A telescopic fork's fixed base has two upright walls, and this is one of them. Depths count from the fork's carrying face, lengths from its middle. A 2,000 long slide runs on 40 mm track rollers whose M18 × 1.5 studs, 18 long, screw into the wall at 191 deep; it moves 950 each way, and a roller then takes 10 kN. At 247 deep lie the gears, reaching 54 round their axes: a shaft with a 42 collar in the middle, and 20 mm ground pins, each through both walls, at 88 and 176 to each side. The shaft's bearing unit, 108 square, is held outside by four M10 on an 83 square. Pin covers and an encoder tether need M6 holes, a sensor on the top edge M5. The base's floor is at 310, and both walls are welded to it. Yearly: 240.

Rollers and gears must keep their spacing, so one plate holds them all: S355, 2,000 × 144 × 20, laser-cut, then drilled and tapped; the pin holes are bored and reamed after welding.

Five rollers sit at 470 pitch, the last 60 from each end. With the slide fully out, its tail is 50 behind the middle, so three rollers still hold it, 940 apart.

The thickness comes from the studs. They are 18 long, so in 20 mm they end inside the wall, which matters in the middle, where the bearing unit overlaps the roller's hole.

The lower edge rests on the floor at 310, which leaves 9 under the gear teeth. The upper edge at 166 is 5 above the rollers. Each pin crosses both walls with only 0.03 of play, less than welding can shift them. So the pin holes are drilled to 16 in the plate, which leaves 2 a side. Once the base is welded, they are bored in line through both walls, since a reamer alone would follow the shifted holes, and then reamed to 20.03; the program shows them finished. The pins then slide in by hand; covers keep them there. The middle hole is 46, so the shaft passes with its collar.

CAD program (build123d, mm):

```python
"""Fork base side, laid flat: X runs along the fork, Y up with 0 at the carrying face, Z outward from the wall's inner face."""

from build123d import *

def row(first, pitch, count):
    return [first + pitch * k for k in range(count)]


def both(*sizes):
    return [side * size for size in sizes for side in (1, -1)]


def grid(us, vs):
    return [(u, v) for u in us for v in vs]


PITCH = {3: 0.5, 4: 0.7, 5: 0.8, 6: 1, 8: 1.25, 10: 1.5, 12: 1.75, 16: 2, 20: 2.5, 24: 3}
SENSOR_SCREWS = grid(both(32), [0])
FORK_LENGTH = 2000
SLIDE_WEB_T = 20
LOWER_Z = -151
BASE_ROLLER_Z = -191
FORK_ROLLER, FORK_ROLLER_XS = (40, 20, 18), row(-940, 470, 5)
BASE_V = 102
BASE_T = 20
BASE_TOP = -166
BASE_LOW = -310
MODULE = 4
PINION_TEETH = 25
IDLER_TEETH = 19
RACK_H = 40
RACK_BACK = LOWER_Z - SLIDE_WEB_T / 2
GEAR_Z = RACK_BACK - RACK_H + MODULE - MODULE * PINION_TEETH / 2
GEAR_PITCH = MODULE * (PINION_TEETH + IDLER_TEETH) / 2
GEAR_XS = both(GEAR_PITCH, 2 * GEAR_PITCH)
GEAR_PIN_HOLE = 20.03
PIN_COVER_X = 1.5 * GEAR_PITCH
PIN_COVER_SCREWS = grid(both(14), [0])
SHAFT_D = 30
UNIT_BOLTS = grid(both(41.5), both(41.5))
TETHER_AT = (78, -35)
CENTRE_SWITCH = (200, -116)  # the sensor on the top edge: along and across from the fork's middle


def rectangle(u0, u1, v0, v1, radius=0):
    with BuildSketch(mode=Mode.PRIVATE) as sketch:
        with Locations(((u0 + u1) / 2, (v0 + v1) / 2)):
            Rectangle(abs(u1 - u0), abs(v1 - v0))
        if radius:
            fillet(sketch.vertices(), radius)
    return sketch.sketch


def slab(sketch, thickness, z=0, mode=Mode.ADD):
    extrude(Pos(0, 0, z) * sketch, thickness, dir=(0, 0, 1), mode=mode)


def boss(diameter, start, end, spots=((0, 0),), plane=Plane.XY, mode=Mode.ADD):
    with Locations(*[plane.location * Pos(u, v, (start + end) / 2) for u, v in spots]):
        Cylinder(diameter / 2, abs(end - start), mode=mode)


def bore(diameter, start, end, spots=((0, 0),), plane=Plane.XY):
    boss(diameter, start, end, spots, plane, Mode.SUBTRACT)


def holes(diameter, spots=((0, 0),), plane=Plane.XY):
    """Through holes; one at a thread's major diameter is tapped."""
    with Locations(*[plane.location * Pos(u, v) for u, v in spots]):
        Hole(diameter / 2)


def blind_holes(diameter, depth, spots, plane, core=None):
    """Holes under a face, tapped or reamed to depth, with the core drill's run-out and point below."""
    core, deep = (core, depth + 0.5) if core else (round(diameter - PITCH[diameter], 1), depth + diameter / 2)
    point = 0.3 * core
    bore(diameter, 0, -depth, spots, plane)
    bore(core, 0, -deep, spots, plane)
    with Locations(*[plane.location * Pos(u, v, -deep - point / 2) for u, v in spots]):
        Cone(0, core / 2, point, mode=Mode.SUBTRACT)


def far_face(y):
    return Plane((0, y, 0), x_dir=(-1, 0, 0), z_dir=(0, 1, 0))


def around(spot, pattern):
    return [(spot[0] + u, spot[1] + v) for u, v in pattern]


with BuildPart() as piece:
    slab(rectangle(-FORK_LENGTH / 2, FORK_LENGTH / 2, BASE_LOW, BASE_TOP), BASE_T)
    holes(FORK_ROLLER[2], grid(FORK_ROLLER_XS, [BASE_ROLLER_Z]))
    holes(GEAR_PIN_HOLE, grid(GEAR_XS, [GEAR_Z]))
    for x in both(PIN_COVER_X):
        holes(6, around((x, GEAR_Z), PIN_COVER_SCREWS))
    holes(SHAFT_D + 16, [(0, GEAR_Z)])
    holes(10, [(x, GEAR_Z + z) for x, z in UNIT_BOLTS])
    holes(6, around((0, GEAR_Z), [TETHER_AT]))
    blind_holes(5, 12, around((-CENTRE_SWITCH[0], -CENTRE_SWITCH[1] - BASE_V), SENSOR_SCREWS), far_face(BASE_TOP))

result = piece.part
```
